Behind the rack of an air piston something must carry the force that pushes the gear teeth apart, and slide along the bore while doing so.

- Bore: 42 mm, hard anodised, greased.
- Rack's back: 19.5 mm radius about the bore axis.
- Two pockets in that back, centred 28 mm from the piston's face. Each is 6 mm long and spans 3 to 10 mm to one side of the middle. Floors lie 15 mm from the bore axis; walls open outward at 3°.
- A 3 mm hole between the pockets, free for 3.5 mm.
- Force: 1,210 N outward at worst; stroke 15.7 mm, up to 17.5 with adjustment.
- At the outer end of the stroke an air duct's near edge, in the bore wall, lies 3.4 mm from the pocket centres, toward the piston's face. Most of its 3 mm must stay open.
- The part must not fall off while the piston is fitted.
- 20,000 a year, −20 to +80 °C.

1,210 N on a greased sliding face suits acetal, moulded in one piece. The face is 9 mm long and 25 mm high, which gives 5.4 MPa. A longer pad would lower that but close more of the air duct. This one ends 4.5 mm from its middle, so at the outer end of the stroke it covers 1.1 mm of the duct's 3 mm.

The outside is 41.85 mm in diameter, 0.15 under the bore, because any play here lets the teeth back off. The inside follows the rack's 19.5 mm radius, so the load passes straight through about 1.4 mm of plastic.

Two lugs sit in the pockets with 0.15 mm of play a side and take the drag. They are hollow frames with 1 mm walls, and stop 1 mm short of the pocket floors so that the pad seats on the rack. A 3.1 mm peg between them presses into the 3 mm hole and holds the pad during assembly.

The model, in build123d:

```python
"""Piston pad."""

from math import radians, tan
from build123d import *

BORE = 42
PAD_PLAY = 0.15  # on the diameter; the rack can back off from the pinion by half of it
RACK_LENGTH = 35
RACK_BACK = 19.5  # radius
BACK_EDGE = 10  # the pockets behind the rack reach this far to each side of its rib
LUG_POCKET = (-28, 6, 15, 6)
POCKET_DRAFT = 3
PEG, PEG_GRIP, PEG_LEAD = 3, 0.1, 0.4  # the drilled hole in the rack, how much thicker the pad's peg is, and the peg's lead-in
SHOE_PEG = 3.2
POCKET_PLAY = 0.15  # a side, round the pad's lugs
SHOE = (9, 25)  # length and height of the pad behind the rack; it is short, so that it leaves most of the air duct open
SHOE_LUG = 16  # how near its lugs come to the bore axis
SHOE_WALL = 1


def slope(angle):
    return tan(radians(angle))


def turned(*points):
    """A solid of revolution about z from (radius, z) points."""
    with BuildPart() as part:
        with BuildSketch(Plane.XZ):
            Polygon(*points, align=None)
        revolve(axis=Axis.Z)
    return part.part


def back_floors(middle, length, floor, rib, grow=0):
    """The floors of one column of pockets behind the rack, facing -x."""
    with BuildSketch(Plane.ZY.offset(floor)) as floors:
        with Locations((middle, 0)), GridLocations(0, BACK_EDGE + rib / 2, 1, 2):
            RectangleRounded(length + 2 * grow, BACK_EDGE - rib / 2 + 2 * grow, 1.5 + grow)
    return floors.sketch


def peg(length):
    """A peg with a lead-in, standing on z = 0."""
    r = (PEG + PEG_GRIP) / 2
    return turned((0, 0), (r, 0), (r, length - 2 * PEG_LEAD), (r - PEG_LEAD, length), (0, length))


middle, length, floor, rib = LUG_POCKET
grow = (SHOE_LUG - floor) * slope(POCKET_DRAFT) - POCKET_PLAY
lugs, hollows = (back_floors(middle, length, SHOE_LUG, rib, grow - wall) for wall in (0, SHOE_WALL))
pin = peg(SHOE_PEG + 0.5)
with BuildPart() as pad:
    # Two frame-shaped lugs that lie in the pockets behind the rack and take the drag
    extrude(lugs, amount=BORE / 2 - SHOE_LUG, dir=(-1, 0, 0), taper=-POCKET_DRAFT)
    extrude(hollows, amount=BORE / 2 - SHOE_LUG, dir=(-1, 0, 0), taper=POCKET_DRAFT, mode=Mode.SUBTRACT)
    Cylinder(RACK_BACK, 2 * RACK_LENGTH, mode=Mode.INTERSECT)
    with BuildSketch(Plane.XY.offset(middle)):
        Circle((BORE - PAD_PLAY) / 2)
        Circle(RACK_BACK, mode=Mode.SUBTRACT)
        Rectangle(BORE, SHOE[1], align=(Align.MAX, Align.CENTER), mode=Mode.INTERSECT)
    extrude(amount=SHOE[0] / 2, both=True)
    # The peg between them holds the pad on while the piston goes into the bore
    with Locations(Location((-RACK_BACK - 0.5, 0, middle), (0, 90, 0))):
        add(pin)

result = pad.part
```
